Needed 100,000 times a year, this plate is used twice in an indoor construction-kit toy, as front and as back of an upright body up to 40 mm wide and 65 mm high. From the plate's centre, the front one takes 2.3 mm screws at (±7.5, −12.5) mm and two stick-on eyes, 15.4 mm across, at (±13, 23); the rear one takes 2.3 mm screws at (12.5, −7.5) and (−12.5, −22.5) seen from one side, and lets two 1.2 mm motor leads through between 0 and 24 mm above centre. The rest should offer the kit's 2 mm holes at 5 mm pitch, and the heaviest load is a 1.5 N lift, 111 mm in front of the plate.

One plate serves both places, so it carries both screw patterns, mirrored: six 2.5 mm clearance holes. One mould then makes all of them, in ABS. Every hole and window runs straight through, so the core forms them without slides.

The plate is 38 × 60 × 2 mm. Two long windows, 8.5 × 28.5 mm, can pass the leads on either side, and two short ones lie below. The other places on the grid get 2 mm holes, in twelve rows and eight columns.

The outermost columns are at 16.5 mm, not at 17.5 as the pitch would have it. There a hole would leave only 0.5 mm to the edge; now it leaves 1.5 mm to edge and window alike.

The eyes overlap the long windows and the plate's edge, so only about half of each back sticks. That is enough for parts so light.

The model, in build123d:

```python
"""Body plate."""

from build123d import *

GRID = 5
SCREW_CLEAR = 2.5
PLATE_W, PLATE_H, PLATE_T, PLATE_R = 38, 60, 2, 1
PLATE_HOLE = 2
PLATE_ROWS = [5.5 * GRID - k * GRID for k in range(12)]
PLATE_COLUMNS = [0.5 * GRID, 1.5 * GRID, 2.5 * GRID, 16.5]
LONG_WINDOW = (5.5, 14, -4, 24.5)
SHORT_WINDOW = (5, 10.3, -24.5, -15)
BAR_ROW, BAR_COLUMN = PLATE_ROWS[8], PLATE_COLUMNS[1]
TRAY_ROWS, TRAY_COLUMN = (PLATE_ROWS[7], PLATE_ROWS[10]), PLATE_COLUMNS[2]


def window_box(window):
    x0, x1, y0, y1 = window
    return ((x0 + x1) / 2, (y0 + y1) / 2), x1 - x0, y1 - y0


def open_at(x, y):
    return any(x0 < x < x1 and y0 < y < y1 for x0, x1, y0, y1 in (LONG_WINDOW, SHORT_WINDOW))

screwed = [(BAR_COLUMN, BAR_ROW)] + [(TRAY_COLUMN, row) for row in TRAY_ROWS]
plain = [(x, y) for x in PLATE_COLUMNS for y in PLATE_ROWS if not open_at(x, y) and (x, y) not in screwed]
with BuildPart() as plate:
    with BuildSketch():
        RectangleRounded(PLATE_W, PLATE_H, PLATE_R)
        for (x, y), width, height in map(window_box, (LONG_WINDOW, SHORT_WINDOW)):
            with Locations((x, y), (-x, y)):
                RectangleRounded(width, height, 0.4, mode=Mode.SUBTRACT)
        for places, diameter in ((plain, PLATE_HOLE), (screwed, SCREW_CLEAR)):
            with Locations(*[(side * x, y) for x, y in places for side in (-1, 1)]):
                Circle(diameter / 2, mode=Mode.SUBTRACT)
    extrude(amount=PLATE_T)

result = plate.part
```
